Our robot rides on two heating pipes, and this roller carries and guides one corner of it. Take the face of the axle's bearing ring as x = 0, outward positive.

- The axle is 20 mm across and turns with the roller.
- The pipe is 51 mm across, with its centre at x = 54 and its top 43 mm below the axle's centre.
- A 30 mm washer on the axle's end faces the roller at x = 80.5.
- The roller must stop the robot from drifting outward off the pipe; its twin on the other pipe does the same the other way.
- It also crosses the bend that joins the pipes, where anything lower than the tread has to climb.

The load is 1,350 N at worst. The pipes are hot, painted and often wet, and the roller may warm by 50 degrees. 120 a year; no tooling money.

Acetal rolls quietly and spares the pipes' paint, and it turns quickly from bar, which suits 120 a year without a mould.

The tread is 86 mm across, as the pipe's height asks, and 52 mm wide, centred on the pipe. A flange on the inner side, 110 mm across, reaches 12 mm down beside the pipe. Its face slopes, but the round pipe never reaches that slope: after 8.7 mm of drift it meets the flange's outer edge. A sharp edge would meet it at 8.4 mm and could bite, so this one is rounded to 2 mm and slides back. A deeper flange would guide more surely, but would have to climb higher at the bend.

A hub 44 mm across and 20 long sets the distance to the bearing ring, which takes the side push. An M6 set screw in it makes the axle turn along.

The roller is 80 mm long in a space of 80.5. Warmed by 50 degrees it grows 80 × 0.00011 × 50 = 0.44 mm, so it doesn't clamp itself.

A round tread on a round pipe touches at a small spot. The tread may flatten there under a parked robot, which has to be tested.

The model, in CadQuery:

```python
"""Idler roller, turned about z. z = 0 is the flange's inner face, so the brief's x is z + 20."""

import cadquery as cq

LEAD_IN = 0.5

AXLE_D = 20
TREAD_Z = 41
FLANGE_T = 8
FLANGE_H = 12
FLANGE_ROUND = 2
TREAD_W = 52
ROLLER_HUB = (44, 20)
IDLER_Z = 84


def roller(*rim):
    """A roller for a 51 mm heating pipe, on a hub with a set screw."""
    hub, reach = ROLLER_HUB
    profile = [(AXLE_D, -reach), (hub, -reach), (hub, 0), *rim]
    body = (
        cq.Workplane("XZ")
        .polyline([(d / 2, z) for d, z in profile])
        .close()
        .revolve(360, (0, 0), (0, 1))
    )
    set_screw = cq.Workplane("YZ", origin=(0, 0, -reach / 2)).circle(6 / 2).extrude(-hub / 2)
    return body.cut(set_screw)


end, tread = FLANGE_T + TREAD_W, 2 * (IDLER_Z - TREAD_Z)
flange = tread + 2 * FLANGE_H
smallest, largest = cq.selectors.RadiusNthSelector(0), cq.selectors.RadiusNthSelector(-1)

wheel = roller((flange, 0), (flange, FLANGE_T / 2), (tread, FLANGE_T), (tread, end), (AXLE_D, end))
wheel = wheel.edges(smallest).chamfer(LEAD_IN)
wheel = wheel.faces("<Z").edges(largest).chamfer(1)
wheel = wheel.faces(">Z").edges(largest).chamfer(1.5)
wheel = wheel.edges(largest).filter(lambda e: e.Center().z < FLANGE_T / 4).chamfer(1)
wheel = (
    wheel.edges(largest)
    .filter(lambda e: e.Center().z > FLANGE_T / 4)
    .fillet(FLANGE_ROUND)  # a drifting pipe meets this edge
)

result = wheel
```
